The control unit of a laboratory water bath needs a printed-looking front that frames its screen, keys, lamps and a temperature-limit dial. Positions are (right, up) in mm from the datum of the unit's face.

- It lies in a recess 96.6 mm wide, from 88.3 up to 83.3 down, with the lower edge bowing 4 mm further and 5.3 mm corners. 0.5 mm of depth is left above a clear sealing film, to which it is glued. It should finish flush.
- Screen: 75 x 57 at (0, 48).
- Keys, pressed through the film: 15 mm across at (19.5, -2.5) and (19.5, -25.5), 21 mm at (25.5, -64).
- Lamps: 5 mm at (-24.5, -0.5), (-24.5, -14) and (-24.5, -27.5).
- Dial: 14 mm at (-25.5, -64), with a scale that can't wear off.
- Wiped with detergent and 70% ethanol.
- 1,000 a year.

The film behind does the sealing, so this sheet only has to frame and label. White PET, 0.5 mm thick, fills the recess flush and stands detergent and alcohol. At this volume a laser cuts the outline and openings without a die, and marks the scale in the same setting.

The outline is 0.3 mm smaller than the recess all round, so it drops in without buckling. Every opening is larger than what shows through it: 0.5 mm all round for screen, keys, lamps and dial. The finger then presses film and key without catching an edge, and the dial turns freely.

The openings for the two small keys are left 7 mm apart, edge to edge, and the screen has at least 10 mm of sheet beside it, which gives the glue a wide land.

Seven ticks round the dial and their limit temperatures are cut 0.15 mm deep, so wiping can't remove them. Eight plain ticks, 45° apart all the way round, would be no scale: the dial turns only 280°, so one would never be reached, and nothing would tell a low limit from a high one. With mid-travel upright, the dead arc reaches 40° to each side of the lowest place, which is left empty; its neighbours, 45° away, are both reached.

The brief names no temperatures, so the figures run clockwise from 20 to 110 °C in steps of 15, from a cool room to just past boiling. They are 2.5 mm high, in straight strokes as wide as the ticks, and stand over 1 mm outside the ticks and over 4 mm from the sheet's edge.

The scale reads true only with two things from its neighbours. The dial is plain, so its designer is asked for a pointer line cut in its top, upright at mid-travel: 5 mm long from the edge inward, 0.6 mm wide and 0.4 mm deep. The designer of the unit's control program is asked to let the limit rise evenly clockwise, 1 K for each 3°, with 65 °C at mid-travel.

The part in CadQuery (millimetres):

```python
"""Fascia."""

import cadquery as cq

FASCIA, FASCIA_T = (48, 88, -83, 4, 5), 0.5  # half width, top, bottom, bow, corner radius
SCREEN_V = 48
SCREEN = (75, 57)
LAMPS = [(-24.5, -14 + 13.5 * k) for k in (1, 0, -1)]
KEYS, KEY_D = [(19.5, -2.5), (19.5, -25.5), (25.5, -64)], (15, 15, 21)  # up, down, power
DIAL_AT, DIAL_D, TICKS, TICK = (-25.5, -64), 14, 7, (10, 12.5)
LIMITS = {  # degrees C: middle of the number, from the dial's middle
    20: (-11.3, -11.3), 35: (-16, 0), 50: (-11.3, 11.3), 65: (0, 16), 80: (11.3, 11.3), 95: (16, 0), 110: (11.3, -11.3),
}
BARS = {  # strokes of a figure 1.5 x 2.5, clockwise from the top, then the middle one
    "a": (0, 1.1), "b": (0.6, 0.55), "c": (0.6, -0.55), "d": (0, -1.1), "e": (-0.6, -0.55), "f": (-0.6, 0.55), "g": (0, 0),
}
FIGURES = {"0": "abcdef", "1": "bc", "2": "abdeg", "3": "abcdg", "5": "acdfg", "6": "acdefg", "8": "abcdefg", "9": "abcdfg"}
CONTROLS = [*zip(KEYS, KEY_D), (DIAL_AT, DIAL_D), *[(at, 5) for at in LAMPS]]


def shield(half, top, bottom, bow, radius):
    """A plate with rounded corners whose lower edge bows down."""
    return (
        cq.Workplane("XY")
        .moveTo(half, bottom)
        .lineTo(half, top)
        .lineTo(-half, top)
        .lineTo(-half, bottom)
        .threePointArc((0, bottom - bow), (half, bottom))
        .close()
        .extrude(FASCIA_T)
        .edges("|Z")
        .fillet(radius)
    )


window = (
    cq.Workplane("XY")
    .center(0, SCREEN_V)
    .rect(SCREEN[0] + 1, SCREEN[1] + 1)
    .extrude(FASCIA_T)
    .edges("|Z")
    .fillet(0.5)
)
fascia = shield(*FASCIA).cut(window)

for at, d in CONTROLS:
    fascia = fascia.cut(cq.Workplane("XY").center(*at).circle(d / 2 + 0.5).extrude(FASCIA_T))

ticks = (
    cq.Workplane("XY", origin=(*DIAL_AT, FASCIA_T))
    .polarArray(sum(TICK) / 2, -45, 270, TICKS)  # none in the dial's dead arc
    .box(TICK[1] - TICK[0], 0.3, 0.3)
)
fascia = fascia.cut(ticks)

for level_or_upright, size in (("adg", (1.5, 0.3)), ("bcef", (0.3, 1.4))):
    spots = [
        (x + 2 * k - len(str(limit)) + 1 + BARS[bar][0], y + BARS[bar][1])
        for limit, (x, y) in LIMITS.items()
        for k, figure in enumerate(str(limit))
        for bar in FIGURES[figure]
        if bar in level_or_upright
    ]
    fascia = fascia.cut(cq.Workplane("XY", origin=(*DIAL_AT, FASCIA_T)).pushPoints(spots).box(*size, 0.3))

result = fascia
```
